Needed: 100 drive rollers a year for a bakery conveyor. Measure along the roller from the middle of the belt.

The belt is 332 mm wide and 2.5 mm thick, and slides on a bed whose surface is 30 mm above the roller's axis. It must leave the bed without a step. The frame's walls have inner faces at 181 mm and outer faces at 184 mm on both sides. The roller is lowered into them through open slots 19 mm wide. Ball bearing units of 17 mm bore are then bolted to the outer faces and reach 22.5 mm out; set screws grip the shaft.

On the rear side a chain sprocket of 17 mm bore, with a 5 mm key, has its teeth at 230 mm; its hub reaches from 210 to 233.5 mm. The belt slips at a pull of 500 N, which is 15 N m, and the chain then pulls with 490 N. Flour, crumbs and daily washing.

With the axis 30 mm below the bed, a 60 mm body brings the belt off level. The body is 340 mm long, 4 mm more than the belt on each side and 11 mm clear of the frame's walls.

I turn the whole roller from one stainless 304 bar, so the journals run true to the body, with no welds to crack or rust. It weighs nearly 8 kg, the price of leaving out a tube and end discs.

Both journals are 17 mm, which suits bearings and sprocket and passes the 19 mm slots. The front one ends at 206 mm, the rear one at 238 mm, just past the sprocket. The chain's 490 N, 46 mm outside the frame, bends the shaft by 23 N m, or 47 MPa. A keyway 20 mm long and 3 mm deep sits under the sprocket's hub.

The body is plain, not crowned, so the belt must be tracked by adjusting the other roller.

The part in FreeCAD (millimetres):

```python
"""Drive roller."""

import FreeCAD as App
import Part
from FreeCAD import Vector

KEYWAY = {4.76: (2.4, 2.5), 5: (3, 2.3), 8: (4, 3.3)}  # a key's width: depths in shaft and hub, ANSI B17.1 and DIN 6885
BED_Y = 232
BED_W = 368
ROLL_D = 60
ROLL_L = 340
CHAIN_Y = 462

r = 17 / 2
z0 = -BED_W / 2 - 22
z1 = CHAIN_Y + 8 - BED_Y
profile = Part.makePolygon([
    Vector(0, 0, z0),
    Vector(r - 1, 0, z0),
    Vector(r, 0, z0 + 1),
    Vector(r, 0, -ROLL_L / 2),
    Vector(ROLL_D / 2, 0, -ROLL_L / 2),
    Vector(ROLL_D / 2, 0, ROLL_L / 2),
    Vector(r, 0, ROLL_L / 2),
    Vector(r, 0, z1 - 1),
    Vector(r - 1, 0, z1),
    Vector(0, 0, z1),
    Vector(0, 0, z0),
])
roller = Part.Face(profile).revolve(Vector(0, 0, 0), Vector(0, 0, 1), 360)

key_z = CHAIN_Y - BED_Y - 7
key_r = 5 / 2
low = key_z - 20 / 2 + key_r
high = key_z + 20 / 2 - key_r
slot = Part.Wire([
    Part.LineSegment(Vector(r, key_r, low), Vector(r, key_r, high)).toShape(),
    Part.Arc(Vector(r, key_r, high), Vector(r, 0, high + key_r), Vector(r, -key_r, high)).toShape(),
    Part.LineSegment(Vector(r, -key_r, high), Vector(r, -key_r, low)).toShape(),
    Part.Arc(Vector(r, -key_r, low), Vector(r, 0, low - key_r), Vector(r, key_r, low)).toShape(),
])
keyway = Part.Face(slot).extrude(Vector(-KEYWAY[5][0], 0, 0))

result = roller.cut(keyway)
Part.show(result)
```
